A welding robot's turret has a cable box with an open side, which needs a removable lid that also lets one 16 mm welding cable out through an M25 gland with a 30 mm lock nut. Measured from the lower rear screw, with x forward and z up, the box's M5 threads are at (0, 0), (104, 0), (200, 2.5), (184, 52.5), (148, 81.5), (58, 81.5) and (−12, 74.5); its flat rim runs from x −22 to 216 and from z −7.5 to about 92, with the upper front corner sloped off, and the opening inside it from x −4 to 192 and z 7.5 to 74.5. The lid sees spatter, dust and the odd tug on the cable, a second cable may be added later, and 300 are needed a year.

The lid carries no load beyond a pull on one cable, so 2 mm DC01 sheet is enough. It stays flat, and a laser cuts the outline and every hole in one go; paint keeps rust off. The outline follows the box's rim, and seven 5.5 mm holes match its M5 threads.

The gland's hole is 25.5 mm across at (18, 55.5). Its lock nut measures about 35 mm over the corners, so it reaches z 72.8 and x 0.7, just inside the opening's edges at 74.5 and −4. That places the gland close to the opening's upper rear corner, well clear of the box's floor. A 20 mm hole at (86, 56.5) serves a later cable, and a blind grommet closes it until then.

The part in build123d (millimetres):

```python
"""Side plate. x points forward and y up (the brief's z), and the lower rear screw's hole is at (-164, 187.5). The face at z = 0 lies on the box's rim."""

import math
from dataclasses import dataclass
from build123d import *

WAYS = {"X": Vector(1, 0, 0), "Y": Vector(0, 1, 0), "Z": Vector(0, 0, 1)}
PITCH = {3: 0.5, 4: 0.7, 5: 0.8, 6: 1, 8: 1.25, 10: 1.5, 12: 1.75, 16: 2, 20: 2.5}  # ISO 261 coarse threads
CLEAR = {3: 3.4, 4: 4.5, 5: 5.5, 6: 6.6, 8: 9, 10: 11, 12: 13.5}  # ISO 273 clearance holes


def way(axis):
    """The direction of "+X", "-Y" and so on."""
    return WAYS[axis[-1]] * (-1 if axis[0] == "-" else 1)


def point(axis, level, spot=(0, 0)):
    """A spot on the plane across an axis: (y, z) across X, (x, z) across Y, (x, y) across Z."""
    u, v = spot
    return Vector({"X": (level, u, v), "Y": (u, level, v), "Z": (u, v, level)}[axis[-1]])


def at(axis, level, spot=(0, 0), turn=0):
    """The place of a round part whose own z points along the axis."""
    return Location(Plane(point(axis, level, spot), point(axis, 0, (1, 0)), way(axis))) * Rot(0, 0, turn)


def polar(r, angle, centre=(0, 0)):
    return centre[0] + r * math.cos(math.radians(angle)), centre[1] + r * math.sin(math.radians(angle))


@dataclass(frozen=True)
class Holes:
    """Equal holes in a face that looks along axis. kind: drilled, tapped or reamed; head: a counterbore (diameter, depth)."""
    axis: str
    level: float
    spots: list
    d: float
    depth: float
    kind: str = "drilled"
    through: bool = False
    head: tuple = None

    @property
    def core(self):
        return round(self.d - PITCH[self.d] + 0.01, 1) if self.kind == "tapped" else self.d

    @property
    def drilled(self):
        return self.depth + 3 * PITCH[self.d] if self.kind == "tapped" and not self.through else self.depth

    def section(self):
        r, top = self.d / 2, 2 if self.head else 0
        mouth = [(self.head[0] / 2, top), (self.head[0] / 2, -self.head[1]), (r, -self.head[1])] if self.head else [(r, top)]
        core = [(self.core / 2, -self.depth), (self.core / 2, -self.drilled)] if self.drilled > self.depth else []
        end = self.drilled + self.through
        return [(0, top), *mouth, (r, -self.depth - self.through), *core, (0, -end)]

    def seats(self, above=0):
        """Where the screws' heads bear, so far above the face or the counterbores' floors."""
        sunk = self.head[1] if self.head else 0
        return [at(self.axis, self.level, spot) * Pos(0, 0, above - sunk) for spot in self.spots]


def tapped(axis, level, spots, size, depth, through=False):
    return Holes(axis, level, spots, size, depth, "tapped", through)


def rounded(corners):
    """A polygon (x, y, radius), anticlockwise, as the circles (x, y, r) that its outline wraps; r is negative in a hollow."""
    circles = []
    for a, b, c in zip(corners[-1:] + corners[:-1], corners, corners[1:] + corners[:1]):
        back, on = ((Vector(*p[:2]) - Vector(*b[:2])).normalized() for p in (a, c))
        centre = Vector(*b[:2]) + (back + on).normalized() * (b[2] / math.sin(math.radians(back.get_angle(on) / 2)))
        circles.append((centre.X, centre.Y, math.copysign(b[2], on.cross(back).Z)))
    return circles


def spans(circles):
    """The straights of an outline, each from one circle to the next."""
    lines = []
    for (x0, y0, r0), (x1, y1, r1) in zip(circles, circles[1:] + circles[:1]):
        angle = math.degrees(math.atan2(y1 - y0, x1 - x0) - math.acos((r0 - r1) / math.hypot(x1 - x0, y1 - y0)))
        lines.append((Vector(polar(r0, angle, (x0, y0))), Vector(polar(r1, angle, (x1, y1)))))
    return lines


def outline(circles, inset=0):
    """The face inside straights and arcs that wrap these circles anticlockwise."""
    if len(circles) == 1:
        return disc(2 * (circles[0][2] - inset), circles[0][:2])
    lines, edges = spans([(x, y, r - inset) for x, y, r in circles]), []
    for (a, b), (c, _) in zip(lines, lines[1:] + lines[:1]):
        edges.append(Edge.make_line(a, b))
        if (c - b).length > 1e-6:
            edges.append(Edge.make_tangent_arc(b, b - a, c))
    return Face(Wire(edges))


def disc(d, spot=(0, 0)):
    return Pos(*spot) * Face(Wire.make_circle(d / 2))


def across(axis, level):
    return {"X": Plane.YZ.offset(level), "Y": Plane.XZ.offset(-level), "Z": Plane.XY.offset(level)}[axis]


def pad(sketch, axis, start, end, mode=Mode.ADD):
    """Extrudes one face, or a list of them, along an axis from start to end."""
    faces = [across(axis, start) * face for face in (sketch if isinstance(sketch, list) else sketch.faces())]
    return extrude(faces, abs(end - start), dir=WAYS[axis] * math.copysign(1, end - start), mode=mode)


def lathe_solid(section):
    """The solid of a section (radius, z) about z."""
    return Solid.revolve(Face(Wire.make_polygon([(r, 0, z) for r, z in section])), 360, Axis.Z)


def machine(*features):
    """Cuts holes and seats into the part that is being built."""
    tools = [at(feature.axis, feature.level, spot) * lathe_solid(feature.section()) for feature in features for spot in feature.spots]
    if tools:
        add(tools, mode=Mode.SUBTRACT)


CABLE_BOX_Y = (-212, -100)
SIDE_PLATE_HOLES = tapped("-Y", CABLE_BOX_Y[0], [(-164, 187.5), (-60, 187.5), (36, 190), (20, 240), (-16, 269), (-106, 269), (-176, 262)], 5, 7.5)
SHEET = 2
SIDE_PLATE = rounded([(-186, 180, 20), (52, 180, 14), (50, 212, 20), (10, 279, 16), (-186, 279, 10)])
GLAND_AT, GROMMET_AT = (-146, 243), (-78, 244)


def pierced(shape, *holes):
    """A flat blank: its outline less faces, and less holes (diameter, spots)."""
    cuts = [cut for hole in holes for cut in ([hole] if isinstance(hole, Face) else [disc(hole[0], spot) for spot in hole[1]])]
    return (outline(shape) - cuts).face()


def plate(blank, thickness, *holes):
    with BuildPart() as sheet:
        pad(blank, "Z", 0, thickness)
        machine(*holes)
    return sheet.part


def side_blank():
    return pierced(SIDE_PLATE, (CLEAR[5], SIDE_PLATE_HOLES.spots), (25.5, [GLAND_AT]), (20, [GROMMET_AT]))


result = plate(side_blank(), SHEET)
```
